Purpose: to hold a 3.2 kg monitor on a crosswise tilt axis. That axis is the datum, with y to the rear.

- Monitor: VESA 100, four M4 on a 100 mm square, its mounting face 26 mm ahead of the axis. Its weight acts no more than 76 mm ahead.
- Joint block: 44 mm wide, with a nylon friction washer 30 mm across and 2.5 mm thick on each side. An M10 bolt presses the stack with 1050 N.
- Stops: a slotted spring pin ISO 8752, 5 mm nominal, stands out of each side of the block, 19 mm behind the axis, as far as 27.5 mm from the middle. Both are driven in from outside, once the bracket is on the block. The monitor leans 5° forward and 20° back.
- Someone may push the monitor's top edge, 160 mm up, with 60 N.
- 60 a year, for indoor use.

One bent sheet can be both the monitor's plate and the two cheeks of the hinge. I take S355, 3.04 mm thick, laser-cut, tumbled and zinc plated.

The plate is 118 mm square, for the VESA holes. It is cut in to a narrow waist at mid-height, and there two ears bend back, 49 mm apart inside, so that block and washers fit between them. The inside bend radius is 6 mm. The ears are 42 mm high and back the 30 mm washers fully.

Each ear has a curved slot 6 mm wide on a 19 mm radius, whose ends meet a pin of 5 mm at −5° and 20°. The width is for driving the pin in: a 5 mm spring pin measures up to 5.6 mm before that, and must pass through the slot. One of 5.4 mm would be 0.2 mm too narrow; 6 mm leaves 0.4 mm of play. The pin's free end stays wider than 5 mm, and so meets the slot's ends a little sooner, by 0.9° at most. The slot's inner edge, 16 mm from the axis, clears the washers by 1 mm.

The push and the weight give 9.6 + 2.4 = 12 N m. Without any help from friction that is 630 N on two pins, or 21 MPa on the slot's end. The 34 mm neck above the ears works harder: 120 N from that moment and 30 N of the push itself, on the upper screws at 29 mm, give 83 MPa.

The part in FreeCAD (millimetres):

```python
"""Tilt bracket. The origin is on the tilt axis. Two ears are bent back out of the plate's waist."""

import math
import FreeCAD as App
import Part
from FreeCAD import Vector


def grid(us, vs):
    return [(u, v) for v in vs for u in us]


def both(size, middle=0):
    return middle - size, middle + size


def mirrored(half):
    """A whole outline from its right half, which runs from the bottom to the top."""
    return [*half, *[(-u, *rest) for u, *rest in reversed(half) if u]]


RIGHT = Vector(1, 0, 0)
BACK = Vector(0, 1, 0)
CLEAR = {3: 3.4, 4: 4.5, 5: 5.5, 6: 6.6, 8: 9}  # clearance holes, ISO 273 medium
LARGE_WASHER = {4: (4.3, 12, 1), 8: (8.4, 24, 2), 10: (10.5, 30, 2.5)}  # ISO 7093
THICK = 3.04
VESA = grid(both(50), both(50))  # VESA 100, M4
TILT_RANGE = (-5, 20)
TILT_BEHIND = 26
TILT_BORE = 10.1
TILT_STOP_R = 19
KNUCKLE_W = 44
TILT_FRICTION = LARGE_WASHER[10][2]
EAR_X, EAR_R, EAR_L, EAR_BEND, VESA_PLATE = KNUCKLE_W / 2 + TILT_FRICTION, 21, 26, 6, 118
SPRING_PIN_D = 5  # nominal diameter: that of the drilled hole
TILT_SLOT_W = 6  # the spring pin is driven in through the slot, and measures up to 5.6 before that


def outline(corners):
    """A face through corners (u, v) or (u, v, radius) that run counter-clockwise."""
    points, arcs = [Vector(c[0], c[1], 0) for c in corners], []
    for k, here in enumerate(points):
        radius = corners[k][2] if len(corners[k]) > 2 else 0
        if not radius:
            arcs.append((here, None, here))
            continue
        back = (points[k - 1] - here).normalize()
        on = (points[(k + 1) % len(points)] - here).normalize()
        half = back.getAngle(on) / 2
        reach = radius / math.tan(half)
        middle = here + (back + on).normalize() * (radius * (1 / math.sin(half) - 1))
        arcs.append((here + back * reach, middle, here + on * reach))
    edges = []
    for (start, middle, end), following in zip(arcs, arcs[1:] + arcs[:1]):
        if middle is not None:
            edges.append(Part.Arc(start, middle, end).toShape())
        if (following[0] - end).Length > 1e-6:
            edges.append(Part.LineSegment(end, following[0]).toShape())
    return Part.Face(Part.Wire(edges))


def rods(places, way, diameter, length):
    """Cylinders that start at the places and run along way."""
    return [Part.makeCylinder(diameter / 2, length, at, way) for at in places]


def upright(spots, y):
    return [Vector(x, y, z) for x, z in spots]


def curved_slot(radius, start, end, width, pin):
    """A slot in which a pin on that radius turns from one angle to the other, and meets its ends there."""
    play = (width - pin) / 2 / radius
    first, last = math.radians(start) + play, math.radians(end) - play
    middle = (first + last) / 2
    near, far = radius - width / 2, radius + width / 2

    def at(r, angle, along=0):
        return Vector(0, r * math.cos(angle) - along * math.sin(angle), r * math.sin(angle) + along * math.cos(angle))

    arcs = [
        Part.Arc(at(near, first), at(near, middle), at(near, last)),
        Part.Arc(at(near, last), at(radius, last, width / 2), at(far, last)),
        Part.Arc(at(far, last), at(far, middle), at(far, first)),
        Part.Arc(at(far, first), at(radius, first, -width / 2), at(near, first)),
    ]
    return Part.Face(Part.Wire([arc.toShape() for arc in arcs]))


half, outer, bend, neck = VESA_PLATE / 2, EAR_X + THICK, EAR_BEND + THICK, EAR_X - EAR_BEND - THICK / 2

waist = [(half, -half, 8), (half, -EAR_R - 18, 4), (neck, -EAR_R - 5, 1.5)]
plate = outline(mirrored([*waist, *[(u, -v, r) for u, v, r in reversed(waist)]]))
plate.rotate(Vector(0, 0, 0), RIGHT, 90)
plate.translate(Vector(0, -TILT_BEHIND, 0))
plate = plate.extrude(BACK * THICK)

section = outline(mirrored([
    (outer, -TILT_BEHIND, bend),
    (outer, EAR_L),
    (EAR_X, EAR_L),
    (EAR_X, -TILT_BEHIND + THICK, EAR_BEND),
]))
section.translate(Vector(0, 0, -EAR_R))
ears = section.extrude(Vector(0, 0, 2 * EAR_R))
ear_corners = [
    e for e in ears.Edges
    if abs(e.CenterOfMass.y - EAR_L) < 1e-4 and abs(abs(e.CenterOfMass.z) - EAR_R) < 1e-4
]
ears = ears.makeFillet(EAR_R - 3, ear_corners)

bracket = plate.fuse(ears).removeSplitter()
slot = curved_slot(TILT_STOP_R, *TILT_RANGE, TILT_SLOT_W, SPRING_PIN_D)
slot.translate(Vector(-half, 0, 0))
bracket = bracket.cut([
    *rods([Vector(-half, 0, 0)], RIGHT, TILT_BORE + 0.2, VESA_PLATE),
    slot.extrude(RIGHT * VESA_PLATE),
    *rods(upright(VESA, -TILT_BEHIND), BACK, CLEAR[4], THICK),
])

result = bracket
Part.show(result)
```
